Background: a towed sweeper and the mower ahead of it run on swivelling casters. This part joins the upright swivel stem to the wheel. The datum is the swivel axis at the underside of the stem's collar.

What it must meet:
1. The stem's collar is 26 mm across. A 20 mm spigot reaches 7 mm below it.
2. The fixed bearing sleeve begins 4 mm above the datum, so stay below the datum.
3. The wheel is 270 mm in diameter and 100 mm wide. Its axle, an M12 bolt, lies 155 mm below the datum and 75 mm behind it.
4. Keep at least 8 mm round the tyre for mud.
5. With shocks, the wheel pushes up with 1,350 N.
6. Outdoors, in mud and wet grass.
7. 800 a year.

At 800 a year a simple die pays, so the fork is one S355 blank, cut by laser and pressed into a U. The axle holes are drilled in line after pressing, because bending would put them out of line.

The U is 130 mm wide outside in 5 mm plate. That leaves 10 mm beside the tyre and 18 mm between its tread and the top plate. The inside bend radius is 10 mm, twice the thickness.

The top is 90 mm long, with a 20.2 mm hole for the spigot, which is welded in. Each leg brings 675 N to it. Bending gives 675 N × 50 mm / 375 mm³ = 90 MPa. The 75 mm trail adds twist of about 67 MPa in shear, together near 150 MPa.

The legs slope back to the axle and narrow on the way down, with rounded lower corners.

Bare S355 would rust in mud and wet grass, so the fork is painted once the stem is welded in, with the stem's bearing seats masked.

The model, in CadQuery:

```python
"""Caster fork."""

import cadquery as cq

CLEAR = {3: 3.4, 4: 4.5, 5: 5.5, 6: 6.6, 8: 9, 10: 11, 12: 12.5, 20: 21}
CASTER_D = 270
TRAIL = 75
CASTER_Z, FORK_TOP, FORK_T, FORK_W, FORK_R = CASTER_D / 2, 290, 5, 130, 10


def make_caster_fork():
    drop = CASTER_Z - FORK_TOP
    height = 30 - drop
    inside = (
        cq.Workplane("XY")
        .box(240, FORK_W - 2 * FORK_T, height, centered=(True, True, False))
        .translate((0, 0, -height - FORK_T))
        .edges("|X and >Z")
        .fillet(FORK_R)
    )
    channel = (
        cq.Workplane("XY")
        .box(240, FORK_W, height, centered=(True, True, False))
        .translate((0, 0, -height))
        .edges("|X and >Z")
        .fillet(FORK_R + FORK_T)
        .cut(inside)
    )
    leg = (
        cq.Workplane("XZ")
        .polyline([(-45, 10), (-45, -24), (-TRAIL - 22, drop - 20), (-TRAIL + 28, drop - 20), (45, -36), (45, 10)])
        .close()
        .extrude(FORK_W, both=True)
        .edges("|Y and <Z")
        .fillet(18)
        .edges(cq.selectors.NearestToPointSelector((45, 0, -36)))
        .fillet(30)
    )
    return (
        channel.intersect(leg)
        .faces(">Z")
        .workplane(origin=(0, 0, 0))
        .hole(20.2)
        .faces("<Y")
        .workplane(origin=(-TRAIL, 0, drop))
        .hole(CLEAR[12])
    )


result = make_caster_fork()
```
